Four clamps carry a drone's battery and payload tray on its four legs. Each leg leans 20 degrees, yet the tray has to lie level.

Origin: on the leg's axis at the clamp's middle. Distances to the tray are level and plumb.
- Leg: 18 mm carbon tube with a 1 mm wall. A 3.1 mm hole in its outer side, at the origin's height, fixes the clamp's place.
- Tray: 5 mm sheet, underside 4.4 mm below the origin, edge 14.2 mm inward of the axis. An M3 x 10 screw comes down through it 20 mm inward.

At a 3 g landing each clamp takes about 60 N down. It may not creep along the leg, even if the grip slackens. Outdoor use. Eighty a year, fitted with a hex key.

The clamp must stay square to the leg and still give the tray a level seat. I mill a ring with an arm, both square to the leg, and cut the arm's top at 20 degrees. This makes a level pad 4.4 mm below the centre, starting 13.5 mm from the axis, just clear of the tray's edge.

At the tray's screw the pad is about 7 mm thick along the leg. It is tapped M3 right through, so the 5 mm of screw that comes through the tray has full thread. The tray rests on top, so its load presses on the pad and doesn't pull on the screw.

The ring is 9 mm high and 24 across, bored 18.05 mm. An M3 screw closes it over a 1 mm slit. A second, short M3 screw enters the leg's hole. If the grip slackens, it alone carries 60 N, about 20 MPa on the tube's wall.

6061 holds these threads, and the sloping cut is one more milling setup.

CAD program (FreeCAD, mm):

```python
"""Tray clamp, from its middle: z runs up the leg, 20 degrees off plumb, and y square to it, toward the tray."""

import math
import FreeCAD as App
import Part
from FreeCAD import Vector

M3_CLEAR = 3.4
LEAD_IN = 0.5
SPOT_D = 6
SLIT_W = 1
SPLAY = 20
LEG_SEAT_D = 18.05
RING_R = 12
RING_H = 9
RING_EAR = (17.6, 10)
RING_PINCH = 14.3
RING_ARM, PAD_DROP, PAD_FROM, PAD_SCREW = (14, 27), 4.4, 13.5, 20
RING_SEAT = 11.6  # of the screw that enters the leg
X = Vector(1, 0, 0)
Y = Vector(0, 1, 0)
Z = Vector(0, 0, 1)


def upright(shape):
    """The straight edges that run the full height."""
    return [e for e in shape.Edges if len(e.Vertexes) == 2 and abs(e.Length - RING_H) < 0.01
            and e.BoundBox.ZLength > RING_H - 0.01]


clamp = Part.makeCylinder(RING_R, RING_H, Vector(0, 0, -RING_H / 2))
ear = Part.makeBox(*RING_EAR, RING_H, Vector(0, -RING_EAR[1] / 2, -RING_H / 2))
arm = Part.makeBox(*RING_ARM, RING_H, Vector(-RING_ARM[0] / 2, 0, -RING_H / 2))
clamp = clamp.multiFuse([ear, arm]).removeSplitter()
clamp = clamp.makeFillet(2.5, [e for e in upright(clamp)
                               if abs(math.hypot(e.CenterOfMass.x, e.CenterOfMass.y) - RING_R) < 0.01])
clamp = clamp.makeFillet(3, [e for e in upright(clamp) if e.CenterOfMass.y > RING_ARM[1] - 0.01])

clamp = clamp.cut(Part.makeCylinder(LEG_SEAT_D / 2, 2 * RING_H, Vector(0, 0, -RING_H)))
clamp = clamp.cut(Part.makeCone(LEG_SEAT_D / 2, LEG_SEAT_D / 2 + LEAD_IN, LEAD_IN, Vector(0, 0, RING_H / 2 - LEAD_IN)))

# the level pad under the tray
pad = Part.makeBox(2 * RING_R, RING_ARM[1], RING_H, Vector(-RING_R, PAD_FROM, -PAD_DROP))
clamp = clamp.cut(pad.rotated(Vector(), X, SPLAY))
pad_screw = Part.makeCylinder(3 / 2, 4 * RING_H, Vector(0, PAD_SCREW, -PAD_DROP - 2 * RING_H), Z)  # M3
clamp = clamp.cut(pad_screw.rotated(Vector(), X, SPLAY))

clamp = clamp.cut(Part.makeBox(2 * RING_R, SLIT_W, RING_H, Vector(0, -SLIT_W / 2, -RING_H / 2)))

pinch = Vector(RING_PINCH, 0, 0)
clamp = clamp.cut(Part.makeCylinder(3 / 2, RING_EAR[1], pinch, Y))  # M3
clamp = clamp.cut(Part.makeCylinder(M3_CLEAR / 2, RING_EAR[1], pinch, -Y))
clamp = clamp.cut(Part.makeCylinder(SPOT_D / 2, RING_R, pinch - Y * (RING_EAR[1] / 2), -Y))

seat = Vector(0, -RING_SEAT, 0)
clamp = clamp.cut(Part.makeCylinder(3 / 2, RING_SEAT, seat, Y))  # M3
clamp = clamp.cut(Part.makeCylinder(SPOT_D / 2, RING_R, seat, -Y))

result = clamp
Part.show(result)
```
